Cooks squeeze a pair of steel tongs through this piece, which covers the outside of each arm: a flat web 16 mm wide and 0.9 mm thick that may be pierced, running from 13.5 mm behind the hinge axis (the datum) to well past the hold's end at 110 mm. The thumb presses with up to 70 N at 99 mm, the surface may touch a 200 °C pan and goes through dishwashers, and it may stand 5 mm above the web. Inside the arm, rolled edges leave a 14 mm opening, a spring leg lies on the web from about 10 to 37 mm, a disc near the axis leaves 1.6 mm under the web, and a 1 mm plate slides there on the centreline; 400,000 are needed a year.

Silicone stands the pan and the dishwasher. Glue alone would have to survive both, so I mould the grip in place, through slots in the web, and let it lock itself behind the steel.

The pad is 14 mm wide, which leaves 1 mm of flat web on each side for the mould to shut on. It is about 3 mm high, with a hollow down to 2.5 mm where the thumb sits, and its upper edges are rounded at 1.8 mm.

Eighteen keys, each 3 mm wide, pass through the web in two rows. Behind it they join into strips 5 mm wide and 1 mm thick, which cannot pull back through the slots. The strips break off between 9 and 38 mm to leave the spring leg its place. They also start 1 mm off the centreline, so the sliding plate passes between them, and at 1 mm thick they clear the disc.

CAD program (FreeCAD, mm):

```python
"""Grip. x runs from the hinge axis towards the tip; z runs outward from the web's outer face, 11 mm from that axis."""

import FreeCAD as App
import Part
from FreeCAD import Vector

SHEET = 0.9
WEB = 11  # pivot to the back of the web
GRIP_START, GRIP_END, GRIP_EDGE_R = -12.5, 110, 1.8
GRIP_W, GRIP_CORNER_R = 14, 6.5
THUMB = 99
GRIP_BACK = [(GRIP_START - 1, 2.2), (20, 3), (55, 3.2), (84, 3.2), (THUMB, 2.5), (GRIP_END + 1, 3)]  # x, height
SLOT_W, SLOT_PITCH, SLOT_Y = 3, 10, 3.5
STRIP_W, STRIP_H = 5, 1
STRIPS = [(-4, 2, 3.5), (43, 7, 7)]  # first slot's x, number, length; the spring's legs land between the two


def slot(x, y, z, length, width, depth):
    """Round-ended bar along x, centred on x and y, from z down"""
    r = width / 2
    half = length / 2 - r
    a, b = Vector(x - half, y - r, z), Vector(x + half, y - r, z)
    c, d = Vector(x + half, y + r, z), Vector(x - half, y + r, z)
    wire = Part.Wire([
        Part.LineSegment(a, b).toShape(),
        Part.Arc(b, Vector(x + half + r, y, z), c).toShape(),
        Part.LineSegment(c, d).toShape(),
        Part.Arc(d, Vector(x - half - r, y, z), a).toShape(),
    ])
    return Part.Face(wire).extrude(Vector(0, 0, -depth))


def key_slots(first, count, length):
    """Two rows of slots in the web, which the grip fills"""
    return [
        slot(first + i * SLOT_PITCH, y, 0, length, SLOT_W, SHEET)
        for i in range(count)
        for y in (-SLOT_Y, SLOT_Y)
    ]


outline = Part.makeBox(GRIP_END - GRIP_START, GRIP_W, WEB, Vector(GRIP_START, -GRIP_W / 2, 0))
outline = outline.makeFillet(GRIP_CORNER_R, [e for e in outline.Edges if e.BoundBox.ZLength > WEB / 2])

back = [Vector(x, 0, z) for x, z in GRIP_BACK]
spline = Part.BSplineCurve()
spline.interpolate(back)
base = Part.makePolygon([back[-1], Vector(GRIP_END + 1, 0, 0), Vector(GRIP_START - 1, 0, 0), back[0]])
profile = Part.Face(Part.Wire([spline.toShape()] + base.Edges))
grip = profile.extrude(Vector(0, -GRIP_W, 0)).fuse(profile.extrude(Vector(0, GRIP_W, 0)))
grip = grip.common(outline).removeSplitter()

# The rim of the back, without the seam along its middle
rim = [e for e in grip.Edges if e.BoundBox.ZMin > 1 and abs(e.CenterOfMass.y) > 0.01]
grip = grip.makeFillet(GRIP_EDGE_R, rim)

# Keys through the web and the strips that join them behind it
for first, count, length in STRIPS:
    span = (count - 1) * SLOT_PITCH
    keys = key_slots(first, count, length)
    strips = [
        slot(first + span / 2, y, -SHEET, span + length - SLOT_W + STRIP_W, STRIP_W, STRIP_H)
        for y in (-SLOT_Y, SLOT_Y)
    ]
    grip = grip.fuse(keys + strips).removeSplitter()

result = grip
Part.show(result)
```
